On the left half of a drone's V tail, one moving surface steers both pitch and yaw. This is that surface.

Measure along the hinge line from the plane where the pushrod's eye bears. The opening in the fixed tail runs from 50 mm inboard to 268 mm outboard. A fixed knuckle, 8.4 mm across and 4 mm wide, stands between 44 and 40 mm inboard. It must place the surface along the span. A second bush sits just beyond the outer end. The hinge rod is 3.97 mm carbon.

The tail is about 8 mm thick at the hinge, and its trailing edge lies 34 mm behind. The pushrod's M2 bolt is 17 mm below the axis.

Travel: ±25°. Loads: 65 N from a stalled servo, about 6 N from the air. Build 40 a year, for outdoor use.

With 8 mm of thickness at the hinge, the 4 mm rod can run inside a hollow surface with about 1 mm around it. I print it in PA12, with 0.9 mm walls, three inner webs and a fourth at the horn.

It is 315 mm long, which leaves 1.5 mm free at each end. A notch 4.6 mm wide straddles the 4 mm knuckle and locates the surface with 0.3 mm of play each way. The outer end can then stay clear of the fixed tail.

The inner end is solid for 15 mm. After the notch, about 5 mm of bearing is left on each side of the knuckle. The outer wall is 5 mm. These bores are reamed to 4 mm, and the webs between stand clear of the rod.

The 3 mm horn is part of the print. On the 0.9 mm lower skin alone, near the middle of a hollow 73 mm long, its root would be too weak. The stalled servo pulls 14 mm below that skin, and 65 N x 14 mm is about 900 N mm, which would bend the skin to roughly 90 MPa or more; PA12 breaks at about 48 MPa. So a web 3 mm thick joins both skins in line with the horn, with a 4.6 mm hole for the rod and the 4.3 mm one for the powder. It takes the couple as a push and a pull on either side of the powder's hole: 900 N mm over 9 mm is 100 N, on at least 4.5 x 3 mm of web, or about 7 MPa. A 4.3 mm hole through all walls empties the powder.

The part in FreeCAD (millimetres):

```python
"""Left ruddervator."""

import math
import FreeCAD as App
import Part
from FreeCAD import Vector

GLUE = 0.15  # bond line on shells and frames
BOND = 2 * GLUE  # a printed bore is this much wider than what is bonded into it
CLEAR = {2: 2.2, 3: 3.4, 4: 4.5, 5: 5.5}  # screw holes
TRAILING = 1.3
RUDDER_FROM = 56
RUDDER_TO = 365
RUDDER_CHORD = 34
RUDDER_HORN_X = 104
HINGE_ROD, HINGE_BUSH, HINGE_PLAY, DOWEL = 4, (5.5, 4), 0.3, (4, 14)
RUDDER_ENDS = (15, 5)
RUDDER_KNUCKLE = (5, 8.4)  # one knuckle places it: distance from the inner end, and diameter
ARM = 17
ARM_THICK = 3
TAIL_MID, TAIL_TIP = 24, 380  # the tail is printed in three lengths
TAIL = [(TAIL_MID, 1192, 1398, 286, 0.10), (TAIL_TIP, 1323, 1430, 349, 0.11)]  # x, leading edge, trailing edge, chord line, thickness ratio
X = Vector(1, 0, 0)
Y = Vector(0, 1, 0)


def steps(a, b, count):
    return [a + (b - a) * k / count for k in range(count + 1)]


def bore(y, d, xs):
    """A round cutter along the hinge line, y aft of it."""
    return Part.makeCylinder(d / 2, xs[1] - xs[0], Vector(xs[0], y, 0), X)


def panel(rows, x):
    """Leading edge, trailing edge, chord line and thickness ratio of a straight-tapered panel at x."""
    a, b = rows
    f = (x - a[0]) / (b[0] - a[0])
    le, te, z = (a[i] + f * (b[i] - a[i]) for i in (1, 2, 3))
    return le, te, z, ((1 - f) * a[4] * (a[2] - a[1]) + f * b[4] * (b[2] - b[1])) / (te - le)


def half_thickness(rows, x, y):
    """Half the thickness of a panel's symmetrical four-digit aerofoil."""
    le, te, z, ratio = panel(rows, x)
    u = (y - le) / (te - le)
    s = math.sqrt(u)
    return 5 * ratio * (te - le) * (0.2969 * s - 0.126 * u - 0.3516 * u ** 2 + 0.2843 * u ** 3 - 0.1036 * u ** 4) + u * s * TRAILING / 2


def hinge_point(x):
    """The point of the hinge line at x, on the chord plane."""
    le, te, z, ratio = panel(TAIL, x)
    return Vector(x, te - RUDDER_CHORD, z)


RUDDER_AT = hinge_point(RUDDER_HORN_X)
RUDDER_ALONG = (hinge_point(RUDDER_TO) - hinge_point(RUDDER_FROM)).normalize()
RUDDER_UP = RUDDER_ALONG.cross(Y).normalize()
RUDDER_SPAN = [(x - RUDDER_AT.x) / RUDDER_ALONG.x for x in (RUDDER_FROM, RUDDER_TO)]
RUDDER_BUSH = RUDDER_SPAN[0] + RUDDER_KNUCKLE[0]


def section(s, wall=0.0):
    """The outline at s along the hinge line, `wall` under the surface: x outboard, y aft, z up."""
    p = RUDDER_AT + RUDDER_ALONG * s
    r = half_thickness(TAIL, p.x, p.y) * RUDDER_UP.z
    slope = (r - 0.8) / RUDDER_CHORD
    length = (r - wall - 0.5) / slope if wall else RUDDER_CHORD
    edge = 0.5 if wall else 0.8
    r -= wall
    top, bottom = (Vector(s, slope * r, side * math.sqrt(1 - slope ** 2) * r) for side in (1, -1))
    a, b = (Vector(s, length, side * edge) for side in (1, -1))
    return Part.Wire([
        Part.Arc(top, Vector(s, -r, 0), bottom).toShape(),
        Part.makeLine(bottom, b),
        Part.makeLine(b, a),
        Part.makeLine(a, top),
    ])


def surface(span, closed):
    """A hollow control surface about its hinge line. closed: the thickness of its inner and outer end wall."""
    outline = [(-2.5, 1 - ARM), (2, -1.5 - ARM), (17, -2.4), (17, -1), (3.5, -1)]
    points = [Vector(-ARM_THICK, y, z) for y, z in outline]
    horn = Part.Face(Part.makePolygon(points + points[:1])).extrude(X * ARM_THICK)
    eye = Vector(-ARM_THICK, 0, -ARM)
    horn = horn.fuse(Part.makeCylinder(3, ARM_THICK, eye, X))
    horn = horn.cut(Part.makeCylinder(CLEAR[2] / 2, ARM_THICK, eye, X)).removeSplitter()

    shape = Part.makeLoft([section(s) for s in span], True, True)
    shape = shape.fuse(horn).removeSplitter()
    shape = shape.cut(bore(0, HINGE_ROD, (span[0] - 1, span[1] + 1)))
    shape = shape.cut(bore(9, DOWEL[0] + BOND, (span[0] - 1, span[1] + 1)))  # lets the powder out

    webs = steps(span[0] + closed[0] - 0.75, span[1] - closed[1] + 0.75, 4)
    web = Part.makeBox(ARM_THICK, 60, 40, Vector(-ARM_THICK, -20, -20))  # a web in line with the horn
    for a, b in zip(webs, webs[1:]):
        bay = Part.makeLoft([section(s, 0.9) for s in (a + 0.75, b - 0.75)], True, True)
        for hollow in bay.cut(web).Solids:
            shape = shape.cut(hollow)

    return shape.cut(bore(0, HINGE_ROD + 0.6, (span[0] + closed[0] + 1, span[1] - closed[1] - 1)))  # the inner webs don't touch the rod


knuckle_gap = Part.makeBox(
    HINGE_BUSH[1] + 2 * HINGE_PLAY, 10 + RUDDER_KNUCKLE[1] / 2 + 0.8, 20,
    Vector(RUDDER_BUSH - HINGE_PLAY, -10, -10))

result = surface(RUDDER_SPAN, RUDDER_ENDS).cut(knuckle_gap).removeSplitter()
Part.show(result)
```
